The removable one of two legs that carry a pallet truck's steered drive wheel. Datum: axle centre and wheel mid-plane.
- Bearing: 6205 (25 × 52 × 15), fitted from the wheel side. The leg's inner face is 45 mm from the mid-plane. A 33 mm washer and its screw are reached through the leg.
- Turntable above: flat underside 190 mm over the axle. Four M8 threads lie 54.5 mm from the mid-plane, at 56 and 71 mm fore and aft. Two tight 6 mm dowels stand at 84 mm fore and aft; their spacing varies by ±0.06 mm.
- Hand tools reach it only from below, where the dowels are drawn too. It then comes off sideways to free the 180 mm wheel. Any leg must fit any turntable.
- Load: 2.5 kN up, 0.95 kN fore or aft. The other leg takes side force.
- All of it turns within 125 mm of the steering axis.

Screws from below need ears at the top and free space under them. So the leg is a T, milled from 6061 plate: 19 mm thick, with a neck 80 mm wide and ears 184 mm across and 22 high. The 8.5 mm corner fillets stop 1 mm short of the inner screw heads.

The load is light: 950 N × 168 mm over 19 × 80²/6 is 8 MPa in the neck. Thickness comes from the bearing: 15 mm of seat and a 4 mm lip behind it. A 45 mm hole through the lip reaches the axle's washer.

Two round dowel holes would often not fit a pair that varies by ±0.06 mm. The front hole is therefore a reamed 6 mm, which places the leg. The rear one is a slot, 7 × 6.04 mm, along the line of the dowels, which only stops it turning. Both are cut in one clamping with the top face and the bearing seat, on a mill with a turning table. So every spare brings its bearing into line with the other leg's.

The model, in build123d:

```python
"""Bearing leg. The left leg. It is screwed on and dowelled from below, so the wheel can be changed with the drive unit in the truck.

The origin lies on the axle's centre line at the leg's inner face, 45 from the wheel's mid-plane: x runs forward, y up, z outward.
EAR_SCREWS and EAR_DOWELS are places seen from above: x to the right of the mid-plane, y to the rear of the axle.
Left and right are as seen by someone who stands before the truck and faces it."""

import math
from build123d import *

CLEAR = {3: 3.4, 4: 4.5, 5: 5.5, 6: 6.6, 8: 9, 10: 11, 16: 17}  # clearance holes
LEAD_IN = 0.5
SIDES = (-1, 1)
WHEEL_D = 180
AXLE_Z = WHEEL_D / 2
LEG_X = 45
LEG_WALL = 19
B6205, B6204, B6003 = (25, 52, 15, 33.6), (20, 47, 14, 28.6), (17, 35, 10, 22.8)  # bore, outside, width, inner ring's outside
AXLE_SEAT, ROLLER_SEAT, IDLER_SEAT = (size[1] - 0.01 for size in (B6205, B6204, B6003))  # M7
TABLE_Z = 280
LEG_H = TABLE_Z - AXLE_Z
NECK_R, EAR_HALF, EAR_H = 40, 92, 22  # the left leg
EAR_SCREWS = [(-LEG_X - LEG_WALL / 2, s * y) for s in SIDES for y in (56, 71)]
DOWEL_D = 6
DOWEL_SLOT = (DOWEL_D + 1, DOWEL_D + 0.04)
EAR_DOWELS = [(-LEG_X - LEG_WALL / 2, s * 84) for s in SIDES]
AXLE_HOLE = 45
CUT = Mode.SUBTRACT


def rounds(d, start, end, points=((0, 0),), plane=Plane.XY, mode=Mode.ADD):
    """Cylinders square to a plane, from start to end, in the open part."""
    with Locations(*[plane.location * Pos(u, v, (start + end) / 2) for u, v in points]):
        Cylinder(d / 2, abs(end - start), mode=mode)


def outline(points, radii=0):
    """A polygon with a radius at each corner."""
    radii = radii if isinstance(radii, list) else [radii] * len(points)
    with BuildSketch() as sketch:
        with BuildLine():
            Polyline(*points, close=True)
        make_face()
        for point, r in zip(points, radii):
            if r:
                fillet(sketch.vertices().sort_by_distance((*point, 0))[0], r)
    return sketch.sketch


def turned(*corners):
    """A half section, (radius, z), ready to be revolved about z."""
    with BuildSketch(Plane.XZ) as sketch:
        Polygon(*corners, align=None)
    return sketch.sketch


def seat(d, mouth, end, points=((0, 0),), through=True):
    """Fitted bores along z in the open part, with a lead-in at each open end."""
    r, step = d / 2, math.copysign(LEAD_IN, end - mouth)
    far = [(r, end - step), (r + LEAD_IN, end)] if through else [(r, end)]
    bore = Solid.revolve(turned((0, mouth), (r + LEAD_IN, mouth), (r, mouth + step), *far, (0, end)).face(), 360, Axis.Z)
    with Locations(*points):
        add(bore, mode=CUT)


FRONT = Plane.XZ  # in this part a level plane, seen from below: x, z; its normal is -y, which points down


def dowel_seats(front, rear, depth):
    """In the top face of the open leg: a reamed hole that places it, and a slot in line with that, which only keeps it from turning."""
    rounds(DOWEL_D, -LEG_H, depth - LEG_H, [front], FRONT, CUT)
    with BuildSketch(FRONT.offset(-LEG_H)) as slot:
        with Locations(rear):
            SlotOverall(*DOWEL_SLOT)
    extrude(slot.sketch, depth, FRONT.z_dir, mode=CUT)


def eared_outline():
    side = [(NECK_R, -NECK_R), (NECK_R, LEG_H - EAR_H), (EAR_HALF, LEG_H - EAR_H), (EAR_HALF, LEG_H)]
    radii = [NECK_R - 1, 8.5, 0, 0]
    return outline(side + [(-x, y) for x, y in side[::-1]], radii + radii[::-1])


with BuildPart() as leg:
    extrude(eared_outline(), LEG_WALL, (0, 0, 1))
    seat(AXLE_SEAT, 0, B6205[2], through=False)
    rounds(AXLE_HOLE, 0, LEG_WALL, mode=CUT)
    rounds(CLEAR[8], -LEG_H, EAR_H - LEG_H, [(y, -x - LEG_X) for x, y in EAR_SCREWS], FRONT, CUT)
    dowel_seats(*[(-y, -x - LEG_X) for x, y in EAR_DOWELS], EAR_H)

result = leg.part
```
